- Holds and covers the stator of a resolver at the rear of a servo motor. It must turn for setting the electrical zero, then stay put.
- Datum: floor of the aluminium seat, z = 0, z away from the motor. The seat is 56 H7 and 2 mm deep.
- A flat ring with a 51.6 mm bore is screwed down over the seat to clamp the part. It has a 10 mm gap, to pass the leads and their bush.
- Resolver stator: steel, 46 mm outside, from z = 1 to 23, bonded in. It must run true to the shaft.
- A screw head turns on the axis up to z = 23.
- Six leads, fixed to the stator, make a bundle of 3.7 mm and leave sideways at z = 15 through a rubber bush made for a 6 mm hole.
- Free length behind the seat: 51 mm.
- −25 to 110 °C. 4,000 a year.

The bond between cup and stator decides the material. An aluminium cup would outgrow a 46 mm steel stator by about 0.046 mm at 110 °C and strain the glue, so the cup is steel. 11SMnPb30 turns quickly from bar.

The rim is 55.96 mm across and turns freely in the seat. At 2.3 mm thick it stands 0.3 mm proud, so the flat ring presses on the rim before it touches the seat's edge.

The body is 51 mm outside with a 46 mm bore, a wall of 2.5 mm. A step at z = 23 stops the stator, and a 2 mm end closes the cup at 26.5 mm, with 1.5 mm between it and the screw head.

The leads are already on the stator when it goes in, so a hole alone wouldn't do. A 3 mm slot runs from the rim to the 6 mm hole at z = 15; the wires slide along it with the stator, two abreast, and the bush then closes the hole.

The part in CadQuery (millimetres):

```python
"""Resolver housing."""

import cadquery as cq

SPIGOT_PLAY = 0.04
TAIL_X = 160
RESOLVER_D, RESOLVER_X, RESOLVER_END_X = 51, 159, 185.5
CUP_L = RESOLVER_END_X - RESOLVER_X
RIM_D, RIM_T, CUP_BORE, CUP_END = 56, 2.3, 46, 2  # the rim stands 0.3 proud of the boss, so that the ring clamps it
RESOLVER_L = 22
CUP_STEP = TAIL_X - RESOLVER_X + RESOLVER_L
CUP_HOLE = 6
CUP_HOLE_X = 174
CUP_SLOT = 3

CUP_OUTLINE = [(RIM_D / 2 - 0.4, 0), ((RIM_D - SPIGOT_PLAY) / 2, 0.4), ((RIM_D - SPIGOT_PLAY) / 2, RIM_T), (RESOLVER_D / 2, RIM_T), (RESOLVER_D / 2, CUP_L - 0.6), (RESOLVER_D / 2 - 0.6, CUP_L)]
CUP_INSIDE = [(CUP_BORE / 2 + 0.5, 0), (CUP_BORE / 2, 0.5), (CUP_BORE / 2, CUP_STEP), (CUP_BORE / 2 - 1.5, CUP_STEP), (CUP_BORE / 2 - 1.5, CUP_L - CUP_END)]

cup = (
    cq.Workplane("XZ")
    .polyline([*CUP_OUTLINE, (0, CUP_L), (0, CUP_L - CUP_END), *CUP_INSIDE[::-1]])
    .close()
    .revolve(360, (0, 0, 0), (0, 1, 0))
)
hole = (
    cq.Workplane("YZ", origin=(-RESOLVER_D / 2, 0, CUP_HOLE_X - RESOLVER_X))
    .circle(CUP_HOLE / 2)
    .extrude((RESOLVER_D - CUP_BORE + 2) / 2, both=True)
)
slot = (
    cq.Workplane("XY")
    .box(RIM_D, CUP_SLOT, CUP_HOLE_X - RESOLVER_X, centered=(False, True, False))
    .translate((-RIM_D, 0, 0))
)

result = cup.cut(hole).cut(slot)
```
